Customers bolt instruments to the top of a tracked robot. Two parallel rails take them, and this is the rail.

What it has to do:
- Accept M6 and M8 hammer nuts for 8 mm slots, dropped in from above anywhere along its length.
- Stand on a flat deck, held by three M6 button-head screws (head 10.5 mm) from above, at 0, 399 and 803 mm from the first. The nuts must be able to slide past the heads.
- Carry 1.4 kN anywhere between two screws, bumps included. Ignore help from the deck.
- Keep the load low, because the robot tips more easily with every millimetre.
- Stay on the deck, which ends 57 mm before the first screw and 34 mm after the last.
- Weather and mud; 400 a year.

A slot with an undercut over the full length is what extrusion does best, so the rail is sawn from a 6063-T6 section, drilled and anodised. It is 830 mm long and ends 12 mm beyond the first screw and 15 mm beyond the last.

The height is kept to 15 mm: a 4 mm floor, 8 mm of room for the nut and 3 mm lips. The slot is 8.2 mm wide, and 16 mm under the lips. The width of 40 mm makes up for the low height and gives the instruments a broad seat. A hollow cell on each side saves weight.

The section modulus is about 1,000 mm³, so 1.4 kN midway between screws gives 1,400 × 404 / 4 / 1,000 = 140 MPa, below this alloy's yield.

At each screw the lips are opened to 11 mm, so the head drops through and sits on the floor. That leaves 4.7 mm between head and lips for a nut to slide through.

CAD program (FreeCAD, mm):

```python
"""Rail, lying along x: the first screw is at x = -409, the last at x = 394, and the deck's top is z = 0."""

import FreeCAD as App
import Part
from FreeCAD import Vector

RAIL_X = (-421, 409)
RAIL_W = 40
RAIL_H = 15
RAIL_SLOT, RAIL_NUT_W, RAIL_FLOOR, RAIL_LIP = 8.2, 16, 4, 3  # slot 8: M6 and M8 hammer nuts drop in from above
RAIL_CELL, RAIL_CELL_Y = (7, 10), 14
RAIL_SCREWS = (-409, -10, 394)


def outline(corners):
    """A polygon with square corners, at the rail's start; a corner's third number is its radius."""
    points = [Vector(RAIL_X[0], y, z) for y, z, r in corners]
    arcs = []
    for i, p in enumerate(points):
        r = corners[i][2]
        u = (points[i - 1] - p).normalize()
        v = (points[(i + 1) % len(points)] - p).normalize()
        center = p + (u + v) * r
        arcs.append((p + u * r, center - (u + v).normalize() * r, p + v * r))
    edges = []
    for i, (start, middle, end) in enumerate(arcs):
        edges.append(Part.LineSegment(arcs[i - 1][2], start).toShape())
        edges.append(Part.Arc(start, middle, end).toShape())
    return Part.Face(Part.Wire(edges))


RAIL_L = RAIL_X[1] - RAIL_X[0]


def rail_corners():
    """Outline and cells of the extrusion, as (y, z, radius)."""
    w, slot, nut, lip = RAIL_W / 2, RAIL_SLOT / 2, RAIL_NUT_W / 2, RAIL_H - RAIL_LIP
    half = [(w, 0, 1), (w, RAIL_H, 1.5), (slot, RAIL_H, 0.5), (slot, lip, 0.5), (nut, lip, 0.5), (nut, RAIL_FLOOR, 1)]
    cells = [[(k * RAIL_CELL_Y + i * RAIL_CELL[0] / 2, RAIL_H / 2 + j * RAIL_CELL[1] / 2, 1) for i, j in ((-1, -1), (1, -1), (1, 1), (-1, 1))] for k in (-1, 1)]
    return half + [(-y, z, r) for y, z, r in half[::-1]], cells


section, cells = rail_corners()
rail = outline(section).extrude(Vector(RAIL_L, 0, 0))
for cell in cells:
    rail = rail.cut(outline(cell).extrude(Vector(RAIL_L, 0, 0)))
for x in RAIL_SCREWS:
    rail = rail.cut(Part.makeCylinder(11 / 2, RAIL_LIP + 1, Vector(x, 0, RAIL_H - RAIL_LIP - 1)))
    rail = rail.cut(Part.makeCylinder(6.6 / 2, RAIL_H, Vector(x, 0, 0)))

result = rail
Part.show(result)
```
